Task: a cushion that stops an air piston at the end of its return stroke and travels with it. Take the piston's rear face as datum.

In that face is a central recess, 5.5 mm across and 1.5 mm deep, with a 0.3 mm chamfer at its mouth and an undercut at its floor 6.4 mm across and 0.9 mm wide. The cushion has to hold itself there without glue or tools. At the end of the stroke the flat end cover must be 2.5 mm behind the datum, with the cushion just touching. The bore at that end is 12 mm or more, and air enters from its wall, so leave a way past.

It absorbs up to 0.31 J per stroke, at no more than 1.1 kN. Pressure swings between zero and 1.0 MPa and must not blow it out of the recess. Grease, −10 to 60 °C; 20,000 a year.

One urethane moulding, 90 Shore A, does both jobs: a pad to take the blow and a stem to hold on.

The pad is 2.5 mm thick, as the stop position demands, and 9 mm across. Less its central hole it has 59 mm². With a modulus of 40 MPa, 0.31 J squeezes it by 0.8 mm, a third of its thickness. It then swells to about 11 mm, which still clears the bore. The linear force is near 0.8 kN; stiffening adds to that, so the 1.1 kN limit is to be tested.

The 5.5 mm stem ends in a bead 6.3 mm across and 0.7 mm thick, chamfered to start it into the recess. A 2.5 mm hole runs right through. It lets the stem fold inward as the bead snaps in or strips from the mould, and it vents the recess, so trapped air can't push the bumper out.

A shallow groove across the pad lets air in under it at the start of a stroke.

The model, in CadQuery:

```python
"""Rear bumper. z = 0 is the floor of the recess; the piston's rear face is at z = -1.5, and the pad hangs below it."""

import cadquery as cq

BORE = 12
LEAD_IN = 0.3
BODY_L = 39
REAR_RING_DEPTH = 2
RING_T = 1
PISTON_DEPTH = 21.5
PISTON_L = 9
PISTON_RECESS = 1.5
REAR_BUMPER_D, REAR_BUMPER_VENT, STEM_D = 9, 2.5, 5.5  # vented, so that no trapped air blows it out
AIR_GROOVE_W, AIR_GROOVE_DEPTH = 1, 0.4  # lets the air in behind a seated bumper
BEAD_D = 6.3
BEAD_T = 0.7
COVER_L = 3
COVER_DEPTH = BODY_L - REAR_RING_DEPTH - RING_T - COVER_L
REAR_BUMPER_T = COVER_DEPTH - PISTON_DEPTH - PISTON_L

bumper = (
    cq.Workplane("XY")
    .circle(BEAD_D / 2)
    .extrude(-BEAD_T)
    .faces(">Z")
    .edges()
    .chamfer(LEAD_IN)
    .faces("<Z")
    .workplane()
    .circle(STEM_D / 2)
    .extrude(PISTON_RECESS - BEAD_T)
    .faces("<Z")
    .workplane()
    .circle(REAR_BUMPER_D / 2)
    .extrude(REAR_BUMPER_T)
    .faces("<Z")
    .workplane()
    .hole(REAR_BUMPER_VENT)
    .faces("<Z")
    .workplane()
    .rect(AIR_GROOVE_W, BORE)
    .cutBlind(-AIR_GROOVE_DEPTH)
)

result = bumper
```
